A 1,050 W milling motor is cooled by one fan on its armature shaft, which runs at up to 25,000 rpm.

Positions are x from the mounting collar's face. The shaft is 12 mm with a knurl. Ahead of the fan is the steel flange: its face is at 43.5, with a 34 mm hole in which a lock disc ends at 39. Round the fan the flange leaves a room of 56 mm diameter. Air comes from the motor behind, through a 42 mm hole in a fixed plate at 52.2, and leaves outward through slots at 44.8 to 49. An insulating sleeve on the shaft, 16 mm across, begins at 46.5 and needs a face to end on.

The armature is balanced with the fan in place. Yearly need: 20,000.

Air enters from behind and leaves at the rim, so this is a radial fan with its blades on the rear of a plate. The plate is 54 mm across and 2 mm thick, and clears the flange by 1 mm in both directions. Its back lies at x 46.5, where the sleeve begins.

At 25,000 rpm the rim moves at 71 m/s. The hoop stress is about 1,360 x 71² = 7 MPa, well within glass-filled nylon. The spin pulls the blades outward and dishes the plate toward the flange; I estimate 0.5 mm when hot, half the gap, and this needs a test.

There are 44 straight blades, 7 mm long and 5 mm high, with 0.7 mm fillets at their roots. They are drafted and draw straight out of the mould. The hub reaches forward into the flange's hole, which gives nearly 6 mm of press fit on the knurl without lengthening the motor.

CAD program (CadQuery, mm):

```python
"""Fan."""

import cadquery as cq

DRAFT = 0.6
PLASTIC_FIT = 0.08
SHAFT_D = 12
FAN_HUB, FAN_X, FAN_PLATE, FAN_END, FAN_R, BLADES, BLADE_L, BLADE_ROOT = 40, 44.5, 46.5, 51.5, 27, 44, 7, 0.7


def turned(*points):
    """The solid of revolution about X with this outline of (x, radius)."""
    return cq.Workplane("XY").polyline(points).close().revolve(360, (0, 0, 0), (1, 0, 0))


def across(x):
    """Workplane square to the spindle, in (y, z)."""
    return cq.Workplane("YZ", origin=(x, 0, 0))


bore = (SHAFT_D - PLASTIC_FIT) / 2
fan = turned((FAN_HUB, bore), (FAN_HUB, 8.3), (FAN_X - 1.2, 8.4), (FAN_X, 9.6), (FAN_X, FAN_R), (FAN_PLATE, FAN_R),
             (FAN_PLATE, bore + 0.3), (FAN_PLATE - 0.6, bore))
blades = (
    across(FAN_PLATE)
    .polarArray(FAN_R - BLADE_L / 2 - 0.1, 0, 360, BLADES)
    .rect(BLADE_L, 1.2)
    .extrude(FAN_END - FAN_PLATE, taper=DRAFT)
)
fan = (
    fan.union(blades)
    .edges("%LINE")
    .filter(lambda edge: edge.Length() > BLADE_L - 1 and abs(edge.Center().x - FAN_PLATE) < 0.01)
    .fillet(BLADE_ROOT)
)

result = fan
```
